We need the lower plate of a quadcopter's hub, two a year. Datum is the hub's centre, x right, y forward. Four 10 mm square booms lie on it at 45°, 135°, 225° and 315°, starting 24 mm out. Each takes M3 screws at 31.8 and 68 mm from the centre. A rotor lifts 8.5 N at 220 mm. Tape is wound round each boom from 79 mm out, so on those lines the plate must end before that. Elsewhere keep within 90 mm of the centre.

A 185 g battery, 34 mm wide in x and 105 mm long, hangs centred underneath on a 12 × 1 mm strap that runs up both its sides. The fixed half of the power plug is bonded underneath, covering x −40 to −24 and y 55.5 to 68.5, and is pulled by hand. Bare solder joints and battery leads pass close by.

Leads and solder joints close by call for an insulator, so I rout it from 1.5 mm phenolic laminate. The load is small: 8.5 N at 220 mm, held by screws 36.2 mm apart, gives 8.5 × 188 / 36.2 = 44 N at the outer screw.

A 124 mm square puts material round the outer screws. Its corners would reach 88 mm along the booms, into the tape, so I cut them by 14 mm and the plate ends at 78 mm. Eight 3.4 mm holes take the screws.

Two slots, 3.4 × 12.2 mm at x ±17.5, let the strap run straight up the battery's sides, with room to thread it. The plug lies partly beyond the square's front edge, so a 24 × 20 mm tab carries it with about 4 mm to spare at each end. Where the tab leaves the plate, 2 mm fillets ease the corners that a pull on the plug would load.

The part in CadQuery (millimetres):

```python
"""Bottom plate."""

import math
import cadquery as cq

M3_CLEAR = 3.4
BOOM_ANGLES = (45, 135, 225, 315)
HUB, HUB_CORNER, HUB_T = 124, 14, 1.5
STACK = 45  # side of the square with the inner screws at its corners
HUB_SCREWS_R = (STACK / math.sqrt(2), 68)
STRAP_T = 1
STRAP_SLOT = (3.4, 12.2)
T_PLUG_TAB, T_PLUG_AT = (24, 20), (-40, 62)
BATTERY = (34, 105, 25)
STRAP_X = BATTERY[0] / 2 + STRAP_T / 2
T_PLUG = (16, 13, 8)


def hub_outline():
    return (
        cq.Workplane("XY")
        .rect(HUB, HUB)
        .extrude(HUB_T)
        .edges("|Z")
        .chamfer(HUB_CORNER)
        .edges("|Z")
        .fillet(4)
    )


def hub_holes():
    return [(r * math.cos(math.radians(a)), r * math.sin(math.radians(a))) for r in HUB_SCREWS_R for a in BOOM_ANGLES]


tab_x = T_PLUG_AT[0] + T_PLUG[0] / 2

# tab for the battery plug
tab = (
    cq.Workplane("XY")
    .center(tab_x, T_PLUG_AT[1])
    .rect(*T_PLUG_TAB)
    .extrude(HUB_T)
    .edges("|Z")
    .fillet(4)
)

strap_slots = (
    cq.Workplane("XY")
    .pushPoints([(-STRAP_X, 0), (STRAP_X, 0)])
    .rect(*STRAP_SLOT)
    .extrude(HUB_T)
    .edges("|Z")
    .fillet(1.2)
)

# inner corners where the tab meets the hub
tab_corners = cq.selectors.BoxSelector(
    (tab_x - T_PLUG_TAB[0] / 2 - 1, HUB / 2 - 1, 0),
    (tab_x + T_PLUG_TAB[0] / 2 + 1, HUB / 2 + 1, HUB_T),
)

plate = (
    hub_outline()
    .union(tab)
    .edges("|Z")
    .edges(tab_corners)
    .fillet(2)
    .cut(strap_slots)
    .faces(">Z")
    .workplane(origin=(0, 0, 0))
    .pushPoints(hub_holes())
    .hole(M3_CLEAR)
)

result = plate
```
